A bellows keeps dust off the guide rails on top of a machine's wall. At the wall's end it folds away into a fixed box. Design the box's cover, which forms its two sides and top.

- The rail bed under the box is 660 mm wide and sticks out 300 mm beyond the wall. The box covers that length; a 3 mm plate closes its outer end.
- The bellows' steel frame slides in from the open end. Its outline, from the bed's centre line: upright at ±322 mm up to a height of 219, then sloping to ±59 mm at 312.
- Chips and dust must slide off, not pile up.
- It is about 3 m above the floor. A fitter may lean on it with 300 N.
- Every machine has four such boxes, so 48 a year.

Dust and the bellows frame ask for the same thing, a roof with sloping sides. The cover follows the frame's outline with about 5 mm of air: upright sides at ±330 mm to a height of 225, slopes of 19 degrees, and a 120 mm flat ridge at 320. The sides stand flush with the edges of the rail bed.

On its own, this roof does not keep itself clean. Dust stays on the flat ridge, and much of it on the slopes too: 19 degrees is too shallow for dry dust on paint, which wants about 45. So a cap of the same sheet is welded over it all round, with slopes of 45 degrees from the upper edges of the sides to a single fold at a height of 552 mm, and a plate closing each end. An 8 mm hole in the ridge beneath lets hot air out of the cap as it is welded. The machine's catwalk, which travels over the two front boxes, passes about 290 mm above the fold.

The roof under the cap is one piece of 3 mm S235 sheet, laser-cut and folded along four lines, so the top has no seam to let dust in. The blank is about 1,140 mm wide, an easy size for a press brake. The inside bend radius is 4.5 mm, one and a half times the sheet.

The fold and the closed ends stiffen the cap enough for a leaning hand. Roof and cap are 297 mm long, which leaves room for the plate that closes the box's outer end. With that and the box's other plates they are welded and painted as one unit.

The part in CadQuery (millimetres):

```python
"""End box roof with its cap. x runs across the rail bed from its centre line, y up from the bed's top, and z along the box from the middle of the roof's length."""

import cadquery as cq

SHEET = 3
WALL_L = 7400
BED_L = 8000
ROOF = [(330, 0), (330, 225), (60, 320), (-60, 320), (-330, 225), (-330, 0)]  # end boxes
CAP = [(330, 225), (0, 555), (-330, 225)]  # welded over the roof; dry dust slides off at 45 degrees
VENT_D = 8  # from the closed cap into the box
END_BOX_L = (BED_L - WALL_L) / 2


def shifted(points, by):
    """An open line of straights, moved to its left."""
    ways = [(cq.Vector(b) - cq.Vector(a)).normalized() for a, b in zip(points, points[1:])]
    lefts = [cq.Vector(-w.y, w.x) for w in ways]
    moved = [cq.Vector(p) + (a + b) * (by / (1 + a.dot(b))) for p, a, b in zip(points, lefts[:1] + lefts, lefts + lefts[-1:])]
    return [(p.x, p.y) for p in moved]


def folded(points, t, length):
    """A bent sheet, centred on z = 0: its outer face runs through points, and every bend turns left, as the metal lies."""
    radius, other = 1.5 * t, shifted(points, t)
    sheet = (
        cq.Workplane("XY", origin=(0, 0, -length / 2))
        .polyline(points + other[::-1])
        .close()
        .extrude(length)
    )
    for corner, twin in zip(points[1:-1], other[1:-1]):
        sheet = sheet.edges(cq.selectors.NearestToPointSelector((*corner, 0))).fillet(radius + t)
        sheet = sheet.edges(cq.selectors.NearestToPointSelector((*twin, 0))).fillet(radius)
    return sheet


vent = (
    cq.Workplane("XZ", origin=(0, ROOF[2][1], 0))
    .circle(VENT_D / 2)
    .extrude(2 * SHEET, both=True)
)
roof = (
    folded(ROOF, SHEET, END_BOX_L - SHEET)
    .cut(vent)
    .union(folded(CAP, SHEET, END_BOX_L - SHEET))
)
for z in (-(END_BOX_L - SHEET) / 2, (END_BOX_L - SHEET) / 2 - SHEET):  # the plates that close the cap's ends
    plate = (
        cq.Workplane("XY", origin=(0, 0, z))
        .polyline(shifted(CAP, SHEET) + shifted(ROOF, SHEET / 2)[3:1:-1])
        .close()
        .extrude(SHEET)
    )
    roof = roof.union(plate)

result = roof
```
